- Needed: 140,000 a year, seven to a guitar bridge, side by side at 10.5 mm pitch. They guide each other, so the finished gap should be 0.05 to 0.2 mm.
- This part ends one string's vibrating length. The string (0.25 to 1.6 mm thick) rises from a 4 mm hole below, turns up to 90 degrees and leaves forward, 17.5 mm in front of the rear face and 4.9 mm above the underside. It pulls 90 N down and 90 N forward.
- As the saddle is moved, the hole's centre lies 3.7 to 10.3 mm in front of the rear face for the 1.6 mm string, and up to 13.8 mm for the thinnest.
- An M3 screw enters the rear face on the centreline, 2.75 mm above the underside, and holds the forward pull. Its tip reaches up to 10 mm in.
- Two upright M3 set screws, 6 mm long and turned from above, carry it on a flat floor. The underside stands 0.15 to 3.5 mm above that floor. The screws may rise 1 mm at most above the surface round them, where a palm rests.
- Sweat; glossy black; must conduct.

At 140,000 a year a zinc die casting is the clear route, with everything that guides the string open along the pull. The block is 10.35 mm wide; black nickel 0.024 mm thick on each side brings the gap to 0.1 mm.

A through slot runs from 4 to 12.6 mm. Its rear end leaves the 1.6 mm string 1.74 mm of the hole at the forward setting, and its 3.7 mm width lets the M3 screw run in. A chamfer underneath guides the string's end. A ramp of 5.4 mm radius then lifts the string to a vee groove with a 0.8 mm root, half the thickest string.

The height screws stand 6 mm apart, astride the groove. That leaves only about 0.55 mm of metal outside each thread, the price of fitting both into the pitch. At 5.5 mm high, the block lets the screws rise about 0.8 mm at worst, over the sloping nose. All three threads are tapped after plating, which would otherwise close them by about 0.1 mm.

CAD program (CadQuery, mm):

```python
"""Saddle."""

from math import sqrt
import cadquery as cq

PITCH = 10.5
SADDLE_L, SADDLE_H = 20, 5.5
SADDLE_W = PITCH - 0.15  # plating leaves 0.1 between neighbours
NOSE_R, SADDLE_EDGE_R, SLOT_EDGE_R = 3.5, 0.4, 0.3
SADDLE_DRAFT = 1.5
SLOT_X, SLOT_L, SLOT_W = 4, 8.6, 3.7
SLOT_LEAD_IN = 0.6  # a chamfer underneath guides the string's end into the slot
CREST_X, RAMP_R = 17.5, 5.4  # the string leaves the ramp at its crest
GROOVE_DEPTH, GROOVE_R = 0.6, 0.8  # a 90 degree vee with a round root
FOOT_X, FOOT_SPAN = 16.7, 6  # the height screws
FEET = [(FOOT_X, side * FOOT_SPAN / 2) for side in (1, -1)]
THREAD = 3
RAMP_Z = SADDLE_H - GROOVE_DEPTH - RAMP_R


def string_way():
    """The saddle's slot, and the grooved ramp that rises out of it."""
    hub = (CREST_X, 0, RAMP_Z)
    vee = RAMP_R - GROOVE_R * (sqrt(2) - 1)
    flank = GROOVE_R / sqrt(2)  # where the round root meets the vee
    ramp = (
        cq.Workplane("YZ", origin=hub)
        .moveTo(-SLOT_W, 0)
        .lineTo(SLOT_W, 0)
        .lineTo(SLOT_W, vee + SLOT_W)
        .lineTo(flank, vee + flank)
        .threePointArc((0, RAMP_R), (-flank, vee + flank))
        .lineTo(-SLOT_W, vee + SLOT_W)
        .close()
        .revolve(360, (0, 0), (1, 0))
    )
    slot = (
        cq.Workplane("XY")
        .moveTo(SLOT_X + SLOT_L / 2, 0)
        .slot2D(SLOT_L, SLOT_W)
        .extrude(SADDLE_H, taper=-SADDLE_DRAFT)
    )
    return (
        cq.Workplane("XY")
        .moveTo(SLOT_X + SADDLE_L / 2, 0)
        .slot2D(SADDLE_L, SLOT_W)
        .extrude(SADDLE_H, taper=-SADDLE_DRAFT)
        .cut(ramp)
        .union(slot)
    )


def slot_lead_in():
    return (
        cq.Workplane("XY")
        .moveTo(SLOT_X + SLOT_L / 2, 0)
        .slot2D(SLOT_L + 2 * SLOT_LEAD_IN, SLOT_W + 2 * SLOT_LEAD_IN)
        .extrude(SLOT_LEAD_IN, taper=45)
    )


def saddle_casting():
    """The saddle before its three threads."""
    rim = cq.selectors.BoxSelector(
        (SLOT_X / 2, -SLOT_W, 0), (SLOT_X + SLOT_L, SLOT_W, 2 * SADDLE_H)
    )
    return (
        cq.Workplane("XY")
        .moveTo(SADDLE_L / 2, 0)
        .rect(SADDLE_L, SADDLE_W)
        .extrude(SADDLE_H, taper=SADDLE_DRAFT)
        .faces(">Z")
        .edges(">X")
        .fillet(NOSE_R)
        .edges()
        .filter(lambda e: e.Center().z > 0.1 and e.Center().x < SADDLE_L - 2 * NOSE_R)
        .fillet(SADDLE_EDGE_R)
        .cut(string_way())
        .faces(">Z")
        .edges(rim)
        .fillet(SLOT_EDGE_R)
        .cut(slot_lead_in())
    )


foot_threads = (
    cq.Workplane("XY").pushPoints(FEET).circle(THREAD / 2).extrude(SADDLE_H, both=True)
)
# thread for the intonation screw
intonation_thread = (
    cq.Workplane("YZ")
    .moveTo(0, SADDLE_H / 2)
    .circle(THREAD / 2)
    .extrude(SLOT_X + SLOT_W / 2)
)

result = saddle_casting().cut(foot_threads).cut(intonation_thread)
```
